- The through shaft of a stepper motor: rotor, two bearings, encoder and pulley all sit on it. Datum: the motor's mounting face; positive runs into the motor.
- Pulley: 14 mm bore, shaft end at -40 mm, key 5 × 5 × 25 mm from that end.
- Bearings: 15 mm bore, 11 mm wide, pressed on at 4.5 to 15.5 and 97 to 108 mm; shoulders 19.2 mm or more.
- Rotor pack: 20.04 mm bore, 20 to 92 mm nominal, its length varying by 0.25 mm. Each sheet has a key 3.98 mm wide and 1.8 mm deep. Its ring magnets are magnetised along the axis, and the shaft must not short them.
- Rear housing hole: 11 mm, from 109 to 117 mm.
- Encoder hub: 8 mm bore, from 118.9 to 129 mm, M3 set screw at 125.5 mm.
- Loads: 8 N m; 220 N sideways at -20 mm; 2,000 rpm.
- Runs in dry air, unpainted. 10,000 a year.

Ring magnets on the shaft rule out ordinary steel, which would carry their flux past the rotor. Stainless 303 is practically non-magnetic, cuts freely and needs no coating.

It is turned, then milled for keyways and flat, and its seats are ground between the centre holes in both ends.

A 24 mm collar does two jobs: the rotor pack stops on its rear face at 20 mm, the front bearing on its 20 mm nose at 15.5 mm. The 20 mm seat runs on to 97 mm, 5 mm past the pack, so the pack's length never moves the rear bearing. A 1.5 mm undercut beside the collar lets the grinding wheel run out and the first sheet lie flat.

The rotor keyway is 4 mm wide, 2 mm deep and open to the rear. Journals are 15.01 mm for a light press.

Stress is low: 20 MPa in bending at the front bearing, 31 MPa in torsion on the 11 mm circle left by the pulley keyway.

The model, in build123d:

```python
"""Shaft."""

import math
from build123d import *

LEAD_IN = 0.5
BOARD_T = 1.6
M3 = 3
SHEET_T, STATOR_SHEETS = 0.5, 156  # the stack is gauged under load and brought within 0.25 of its height by a sheet more or less
STACK_Z, STACK_L, REAR_BELL_L = 17, STATOR_SHEETS * SHEET_T, 18
STACK_END = STACK_Z + STACK_L
REAR_Z = STACK_END + REAR_BELL_L
CORES = 6
CORE_SHEETS = 22
MAGNET_T = 2
CORE_L = CORE_SHEETS * SHEET_T
ROTOR_L = CORES * CORE_L + CORES // 2 * MAGNET_T  # the pack is gauged as it grows, and cores with a sheet more or less keep the whole within 0.25
ROTOR_Z = STACK_Z + (STACK_L - ROTOR_L) / 2
BEARING_BORE = 15
BEARING_W = 11
BEARING_GRIP = 0.01
SHOULDER_D, SHOULDER_NOSE_D, SHOULDER_L = 24, 20, 4.5  # of the shaft: it stops the pack on one side and the front bearing's inner ring on the other
SEAT_SPARE = 5  # bare seat behind the pack: the rear bearing stops on the shaft, whatever the pack's length
SEAT_Z, SEAT_END = ROTOR_Z - SHOULDER_L, ROTOR_Z + ROTOR_L + SEAT_SPARE
WASHER_Z = SEAT_END + BEARING_W
SHAFT_D = 14
SHAFT_OUT = 40
KEY_L = 25
KEYWAY_W = 4.97
KEYWAY_H = 3
CENTRE_D, CENTRE_CONE_D, CENTRE_H = 1.6, 3.2, 3
CORE_SEAT_D = 20
SEAT_CHAMFER = 0.3
UNDERCUT_W, UNDERCUT_H = 1.5, 0.3  # run-out of the grinding wheel, so that the first core lies flat on its shoulder
CORE_KEYWAY_W = 4
CORE_KEYWAY_H = 2
NECK_D, STUB_D, STUB_FLAT, STUB_PLAY = 10, 8, 3.5, 0.02
JOURNAL_Z, JOURNAL_END, SHAFT_END = 2, WASHER_Z, REAR_Z + 16
ENCODER_BOSS_H = 2.5
HUB_SPIGOT_L = 2
SET_SCREW_Z = SHAFT_END - 3.5
DISC_T = 0.2
ENCODER_BOARD_Z = REAR_Z + ENCODER_BOSS_H
HEAD_JAW = 3
DISC_GAP = 0.6  # from the encoder read head's lower jaw to the code disc, with the hub home on the shaft's shoulder
DISC_Z = ENCODER_BOARD_Z + BOARD_T + HEAD_JAW + DISC_GAP
HUB_Z = DISC_Z + DISC_T - HUB_SPIGOT_L


def tan(degrees):
    return math.tan(math.radians(degrees))


def outline(points, radius=0):
    """A face through the corners, counter-clockwise."""
    if sum(a[0] * b[1] - a[1] * b[0] for a, b in zip(points, [*points[1:], points[0]])) < 0:
        points = points[::-1]
    with BuildSketch() as sketch:
        Polygon(*points, align=None)
        if radius:
            fillet(sketch.vertices(), radius)
    return sketch.sketch


def patch(u0, u1, v0, v1, radius=0):
    return outline([(u0, v0), (u1, v0), (u1, v1), (u0, v1)], radius)


def discs(points, d):
    with BuildSketch() as sketch:
        with Locations(*points):
            Circle(d / 2)
    return sketch.sketch


def at_y(y):
    """Sketch plane with u along x and v along z; it faces -y."""
    return Plane.XZ.offset(-y)


def shaft_profile():
    """Radius and z of the shaft's corners, from the output end to the encoder end."""
    out, journal, seat, neck, stub, c = SHAFT_D / 2, (BEARING_BORE + BEARING_GRIP) / 2, CORE_SEAT_D / 2, NECK_D / 2, (STUB_D - STUB_PLAY) / 2, LEAD_IN
    nose, shoulder = SHOULDER_NOSE_D / 2, SHOULDER_D / 2
    return [(out - c, -SHAFT_OUT), (out, c - SHAFT_OUT), (out, JOURNAL_Z), (journal, JOURNAL_Z + 1), (journal, SEAT_Z), (nose, SEAT_Z), (shoulder, SEAT_Z + shoulder - nose),
            (shoulder, ROTOR_Z), (seat - UNDERCUT_H, ROTOR_Z), (seat - UNDERCUT_H, ROTOR_Z + UNDERCUT_W), (seat, ROTOR_Z + UNDERCUT_W),
            (seat, SEAT_END - SEAT_CHAMFER), (seat - SEAT_CHAMFER, SEAT_END), (journal, SEAT_END), (journal, JOURNAL_END - c), (journal - c, JOURNAL_END),
            (neck, JOURNAL_END), (neck, HUB_Z), (stub, HUB_Z), (stub, SHAFT_END - c), (stub - c, SHAFT_END)]


def centre_hole():
    cone = (CENTRE_CONE_D - CENTRE_D) / 2 / tan(30)
    return [(0, CENTRE_H + CENTRE_D / 2 / tan(59)), (CENTRE_D / 2, CENTRE_H), (CENTRE_D / 2, cone), (CENTRE_CONE_D / 2, 0)]


def key_outline(width):
    with BuildSketch() as sketch:
        add(patch(-width / 2, width / 2, 0, KEY_L - width / 2))
        add(discs([(0, KEY_L - width / 2)], width))
    return sketch.sketch


front = [(r, depth - SHAFT_OUT) for r, depth in centre_hole()]
rear = [(r, SHAFT_END - depth) for r, depth in centre_hole()[::-1]]
with BuildPart() as shaft:
    revolve(Plane.XZ * outline(front + shaft_profile() + rear), Axis.Z)
    extrude(Pos(0, 0, -SHAFT_OUT) * (at_y(SHAFT_D / 2) * key_outline(KEYWAY_W)), KEYWAY_H, mode=Mode.SUBTRACT)
    with BuildSketch(at_y(CORE_SEAT_D / 2 - CORE_KEYWAY_H)):  # keyway of the cores, open to the rear
        with Locations((0, (ROTOR_Z + SEAT_END) / 2)):
            SlotCenterToCenter(SEAT_END - ROTOR_Z, CORE_KEYWAY_W, rotation=90)
    extrude(amount=-SHOULDER_D, mode=Mode.SUBTRACT)
    extrude(at_y(STUB_FLAT) * patch(-STUB_D, STUB_D, SET_SCREW_Z - M3, SHAFT_END), -STUB_D, mode=Mode.SUBTRACT)  # for the set screw

result = shaft.part
```
